- Hand lever that turns the cam of a quick-release tool clamp through 90°, clockwise from above to open. 300 a year.
- Datum: pivot axis; z = 0 on the clamp's deck; mm. Shut, the lever points along −x.
- Camshaft: shoulder at z = 0.7, then a hexagon 6.95 across flats to z = 8.4, two of its corners on the x axis when shut, with an M5 thread for a screw whose head is 9.5 wide.
- Stop pin in the deck: 4 across, radius 13, at −60°, up to z = 9. It ends both directions.
- Torsion spring round the shaft: 20.2 outside, 17.8 inside, up to z = 8. Its 1.2 leg rises at (−9.5, 2.4) to z = 12.3.
- Safety catch: its 3.6 wide nose rests at radius 13.4, at −19°, up to z = 8, and must stop the lever after 50°.
- Hand torque: 2 N m. Headroom: z = 15.5.
- Nothing beyond 90 from the point (7, −35), even open.

The hub has to hold shaft, spring, stop and catch within 30 mm, so I mill the lever from 13 mm of 6061 and anodise it. A 7 mm hexagon, broached for its sharp corners, takes the shaft. The screw's head sinks into a recess from 8 mm above the underside, at z = 8.7, and the hexagon ends just below it, so the screw pulls the lever onto the shoulder.

A ring groove from below, 15 to 23 mm across and 8.5 mm deep, houses the spring, and a 1.6 mm hole above it takes the leg.

One notch serves both stops. It runs 90° round the hub at the pin's radius, so its ends meet the pin when the lever is shut and fully open. The catch's nose stands in the same notch and meets its end after 50°. The notch is open to the outside to let the nose swing clear.

The arm reaches 43 mm, where 2 N m needs about 47 N. Open, its tip stays about 80 mm from the given point. Its edges are rounded to 1.5 mm for the fingers.

CAD program (OpenSCAD, mm):

```openscad
// Clamp lever. z = 0 on its underside, 0.7 above the deck; the spring's heights count from the deck.

$fn = 96;
eps = 0.01;

function polar(r, angle) = [r * cos(angle), r * sin(angle)];

CBORE = 10.8;
POINT = tan(20);  // height of a 140 degree drill point for each mm of radius
LEVER_SWING = 90;
CLAMP_ROUND = 1.5;
LEVER_HEX = 7;
WASHER_GAP = 0.7;
LEVER_T = 13;
HUB_R = 15;
LEVER_SEAT = 8;
LEVER_L = 43;
// where the arm leaves the hub, and how far it runs from there
LEVER_SLOPE = 135;
LEVER_THROAT = 19;
LEVER_KNEE = polar(HUB_R, LEVER_SLOPE) + polar(LEVER_THROAT, LEVER_SLOPE + 90);
// (x, y, corner radius)
LEVER_ARM = [
    [0, 0, 0],
    concat(polar(HUB_R, LEVER_SLOPE), 0),
    concat(LEVER_KNEE, 20),
    [-LEVER_L, -5, 3],
    [-LEVER_L, -12, 3],
    [-22, -HUB_R, 30],
    [0, -HUB_R, 0]
];
STOP_R = 13;
STOP_ANGLE = -60;
STOP_D = 4;
STOP_SLOT = 4.1;
TORSION_R = 9.5;
TORSION_COILS = 4;
TORSION_PITCH = 1.4;
TORSION_FROM = 1.8;
TORSION_BEND = 2.4;
TORSION_HOLE_D = 1.6;
TORSION_HOLE_DEEP = 3.5;
TORSION_TO = TORSION_FROM + TORSION_COILS * TORSION_PITCH;
TORSION_ROOM = [15, 23];
TORSION_ROOM_H = TORSION_TO + TORSION_FROM - WASHER_GAP;
ROUND_STEPS = 8;  // facets across each rounded edge

function xy(p) = [p[0], p[1]];
function unit(v) = v / norm(v);

function arc(centre, r, from, to) =
    let (steps = ceil(abs(to - from) * $fn / 360))
    [for (k = [0 : steps]) centre + polar(r, from + (to - from) * k / steps)];

// The arc that rounds corner b between a and c, moved into the material by inset.
function corner(a, b, c, r, inset) =
    let (
        u = unit(a - b),
        v = unit(c - b),
        half = acos(u * v) / 2,
        way = sign(cross(v, u)),  // 1 on an outer corner, -1 on an inner one
        centre = b + unit(u + v) * r / sin(half),
        from = atan2(-u[1], -u[0]) - 90 * way
    )
    arc(centre, r - way * inset, from, from + way * (180 - 2 * half));

function lever_outline(inset = 0) = concat(
    arc([0, 0], HUB_R - inset, -90, LEVER_SLOPE),
    [for (i = [1 : len(LEVER_ARM) - 2])
        if (LEVER_ARM[i][2] > 0)
            each corner(xy(LEVER_ARM[i - 1]), xy(LEVER_ARM[i]), xy(LEVER_ARM[i + 1]), LEVER_ARM[i][2], inset)]
);

// The hub and arm, with their top and bottom edges rounded.
module lever_body() {
    levels = concat(
        [for (k = [0 : ROUND_STEPS])
            let (a = 90 * k / ROUND_STEPS)
            [CLAMP_ROUND * (1 - sin(a)), CLAMP_ROUND * (1 - cos(a))]],
        [for (k = [0 : ROUND_STEPS])
            let (a = 90 * k / ROUND_STEPS)
            [CLAMP_ROUND * (1 - cos(a)), LEVER_T - CLAMP_ROUND * (1 - sin(a))]]
    );
    n = len(lever_outline());
    last = len(levels) - 1;
    polyhedron(
        points = [for (l = levels) for (p = lever_outline(l[0])) [p[0], p[1], l[1]]],
        faces = concat(
            [[for (j = [0 : n - 1]) j]],
            [[for (j = [n - 1 : -1 : 0]) last * n + j]],
            [for (i = [0 : last - 1]) for (j = [0 : n - 1])
                let (a = i * n + j, b = i * n + (j + 1) % n)
                each [[a, a + n, b + n], [a, b + n, b]]]
        ),
        convexity = 6
    );
}

// Room for the stop pin, whose ends set the swing.
module lever_notch() {
    offset(r = STOP_SLOT / 2)
        polygon(concat(
            arc([0, 0], STOP_R, STOP_ANGLE, STOP_ANGLE + LEVER_SWING),
            arc([0, 0], STOP_R + STOP_D, STOP_ANGLE + LEVER_SWING, STOP_ANGLE)
        ));
}

// A blind hole that ends in the drill's point.
module drilled(d, depth) {
    rotate_extrude()
        polygon([[0, eps], [0, -depth - d / 2 * POINT], [d / 2, -depth], [d / 2, eps]]);
}

difference() {
    lever_body();

    translate([0, 0, -eps])
        linear_extrude(LEVER_T + 2 * eps)
            lever_notch();

    translate([0, 0, LEVER_SEAT])
        cylinder(d = CBORE, h = LEVER_T - LEVER_SEAT + eps);

    translate([0, 0, -eps])
        cylinder(r = LEVER_HEX / sqrt(3), h = LEVER_T + 2 * eps, $fn = 6);

    // room for the spring and its leg
    rotate_extrude()
        translate([TORSION_ROOM[0] / 2, -eps])
            square([(TORSION_ROOM[1] - TORSION_ROOM[0]) / 2, TORSION_ROOM_H + eps]);

    translate([-TORSION_R, TORSION_BEND, TORSION_ROOM_H])
        rotate([180, 0, 0])
            drilled(TORSION_HOLE_D, TORSION_HOLE_DEEP);
}
```
